Owners of our robot car will count wheel travel with an optical fork. Design the disc it reads, in steps of 12 mm or finer for a 68 mm wheel on the same shaft.

Work from the shoulder of the shaft. Beyond it the shaft end is 8 mm long. At the shoulder it is 5.4 mm across, with two flats 3.7 apart, and all of it narrows toward the tip with a draft of 0.6°. The deck has an opening 7 mm wide whose middle is 7 mm from the shoulder; the disc has to turn in the middle of that opening. The deck's underside is 12.25 mm above the shaft, and the fork reaches down from it. A radius of 16 mm would hit the opening's ends.

There is no load but the push when the disc is fitted, and later the road wheel's, which is pressed on with this disc as support. Annual need: 40,000.

One wheel turn is π × 68 = 214 mm, so 18 slots would just do. I use 20, which gives 10.7 mm a step and even 18° spacing.

The slots are 1.4 mm wide and run from radius 7.8 to 11.4, so the fork finds them just below the deck. The disc is 26 mm across and 3 mm thick, which leaves 2 mm to each side of the opening. Both faces are recessed by 0.5 mm between hub and rim, so the slotted web is 2 mm.

A sleeve 5.5 mm long stops on the shaft's shoulder and puts the disc's middle at 7 mm with nothing to adjust. It also carries the force when the wheel is pressed on. The socket has the shaft's own draft and is 0.04 mm tighter, so it grips along the whole seat. I injection mould it in black ABS, slots included.

CAD program (CadQuery, mm):

```python
"""Encoder disc. Its sleeve stops on the shaft's shoulder, with the disc in the middle of the deck's opening.

z = 0 is the disc's face on the sleeve's side; the shoulder is at z = -5.5, and the shaft's end points to +z.
"""

import cadquery as cq

DRAFT = 0.6  # degrees, on moulded walls
PRESS_FIT = 0.04  # all round and over the whole seat: wheel and disc on the output shaft
LEAD_IN = 0.3
ENCODER_Y = 32.5
SOCKET_DEPTH = 8
SHAFT_D, SHAFT_FLATS, SHAFT_L = 5.4, 3.7, 37
DISC_D, DISC_T = 26, 3
DISC_SLOTS, DISC_SLOT_R = 20, 9.6
DISC_SLOT_L, DISC_SLOT_W = 3.6, 1.4
DISC_HUB_D, DISC_RIM, DISC_RECESS = 10, 1, 0.5
DISC_SLEEVE_D = 7.6
GEARBOX_Y = 50
FLATS_Z = SHAFT_L / 2 - SOCKET_DEPTH
DISC_SLEEVE_L = GEARBOX_Y - ENCODER_Y - DISC_T / 2 - FLATS_Z


def two_flats(d, flats):
    """A circle with two flats that run along x."""
    return cq.Sketch().circle(d / 2).rect(d + 1, flats, mode="i")


def post(at, d, z_top, z_foot):
    """A drafted round post, d across at its free end z_top."""
    return (
        cq.Workplane("XY", origin=(0, 0, z_top))
        .pushPoints([at])
        .circle(d / 2)
        .extrude(z_foot - z_top, taper=-DRAFT)
    )


def shaft_socket():
    """The mouth of a socket for the TT gearmotor's shaft, 5.4 with flats 3.7. Socket and shaft have the same draft."""
    return two_flats(SHAFT_D - PRESS_FIT, SHAFT_FLATS - PRESS_FIT)


sleeve = post((0, 0), DISC_SLEEVE_D, -DISC_SLEEVE_L, 0)
socket = (
    cq.Workplane("XY", origin=(0, 0, -DISC_SLEEVE_L))
    .placeSketch(shaft_socket())
    .extrude(DISC_SLEEVE_L + DISC_T, taper=DRAFT)
)
disc = cq.Workplane("XY").circle(DISC_D / 2).extrude(DISC_T).union(sleeve).cut(socket)

mouth = disc.faces("<Z").val().innerWires()[0]
disc = disc.newObject(mouth.Edges()).chamfer(LEAD_IN)

recess = (
    cq.Workplane("XY")
    .circle(DISC_D / 2 - DISC_RIM)
    .circle(DISC_HUB_D / 2)
    .extrude(DISC_RECESS, both=True)
)
disc = disc.cut(recess).cut(recess.translate((0, 0, DISC_T)))

slots = (
    cq.Workplane("XY")
    .polarArray(DISC_SLOT_R, 0, 360, DISC_SLOTS)
    .slot2D(DISC_SLOT_L, DISC_SLOT_W)
    .extrude(DISC_T)
)
result = disc.cut(slots)
```
